A microscope's focus slide is raised 20 to 35 mm per turn by a shaft with a knob at each end, acting on a rack 19 mm wide with module 0.5, 20 degree teeth, which is set to suit the pinion. From the rack's middle, bushes of 10 mm bore lie 22 to 30 mm out on both sides, and the shaft goes in endways through both; washers with 10.1 x 8.3 mm flatted holes, 32.5 to 34 mm out, turn with it and may shift 1.5 mm inward. M8 lock nuts in the knobs, 9.2 mm long with a nylon ring at the outer end, drive it: the left is tightened with 4 N m against the shaft 49.5 mm out, the right is set between 49.5 and 55 mm; the rack's load is 35 N, the knobs can twist the shaft with 1.1 N m, and 5,000 are needed yearly.

The teeth have to pass through a 10 mm bush. With module 0.5, 17 teeth are 9.5 mm across the tips, and 18 would already measure 10. Seventeen lift the slide by 8.5 x pi = 26.7 mm a turn, so the pinion can be cut straight into the shaft.

I turn the shaft from free-cutting steel, mill the flats, hob the teeth and grind the journals to 9.97 mm. The toothed part is 20 mm long, to cover the rack. Beside it the shaft is 7 mm thick, below the tooth roots, so that the hob runs out freely.

Flats 8.2 mm apart start 31 mm from the middle, 1.5 mm inside the washers, which can therefore follow wear. They end at the shoulder for the left nut.

The shaft is 136 mm long. With the right nut at 55 mm its ring ends at 64.2 mm, still on the thread. At the left nut, 4 / (0.2 x 0.008) = 2,500 N pulls the 6.2 mm neck with 83 MPa.

The part in CadQuery (millimetres):

```python
"""Pinion shaft."""

from math import acos, cos, pi, radians, sin, tan
import cadquery as cq

MODULE, TEETH, BACKLASH, PINION_W = 0.5, 17, 0.04, 20  # the teeth pass through the bushes
PITCH_R, PITCH = MODULE * TEETH / 2, MODULE * pi
JOURNAL_D, RUN_OUT_D, JOURNAL_X, FLATS, FLAT_X, THREAD_X, SHAFT_END = 9.97, 7, 20, 8.2, 31, 49.5, 68  # the threads pass the lock nuts' rings at every drag


def polar(r, a):
    """The point at radius r and angle a."""
    return r * cos(a), r * sin(a)


def flank_point(r, side, turn):
    """A point of the involute flank of the tooth at the angle turn."""
    def involute(a):
        return tan(a) - a
    base = PITCH_R * cos(radians(20))
    a = (PITCH / 2 - BACKLASH) / (2 * PITCH_R) + involute(radians(20)) - involute(acos(min(base / r, 1)))
    return polar(r, turn + side * a)


root, base, tip = PITCH_R - 1.25 * MODULE, PITCH_R * cos(radians(20)), PITCH_R + MODULE
step = 2 * pi / TEETH
pinion = cq.Workplane("XY", origin=(0, 0, -PINION_W / 2)).moveTo(*flank_point(root, -1, 0))
for i in range(TEETH):
    turn = i * step
    pinion = (
        pinion.lineTo(*flank_point(base, -1, turn))
        .threePointArc(flank_point(PITCH_R, -1, turn), flank_point(tip, -1, turn))
        .threePointArc(polar(tip, turn), flank_point(tip, 1, turn))
        .threePointArc(flank_point(PITCH_R, 1, turn), flank_point(base, 1, turn))
        .lineTo(*flank_point(root, 1, turn))
        .threePointArc(polar(root, turn + step / 2), flank_point(root, -1, turn + step))
    )
pinion = pinion.close().extrude(PINION_W)

r = JOURNAL_D / 2
shaft = (
    cq.Workplane("XZ")
    .polyline([(0, 0), (RUN_OUT_D / 2, 0), (RUN_OUT_D / 2, JOURNAL_X), (r - 0.3, JOURNAL_X), (r, JOURNAL_X + 0.3), (r, THREAD_X - 0.3), (r - 0.3, THREAD_X),
               (3.1, THREAD_X), (3.1, THREAD_X + 2), (4, THREAD_X + 2), (4, SHAFT_END - 0.9), (3.1, SHAFT_END), (0, SHAFT_END)])
    .close()
    .revolve(360, (0, 0, 0), (0, 1, 0))
)
flats = (
    cq.Workplane("XY", origin=(0, 0, FLAT_X))
    .rarray(1, FLATS + JOURNAL_D, 1, 2)
    .rect(JOURNAL_D, JOURNAL_D)
    .extrude(THREAD_X - FLAT_X)
)
shaft = shaft.cut(flats)
shaft = shaft.union(shaft.mirror("XY")).union(pinion)

result = shaft
```
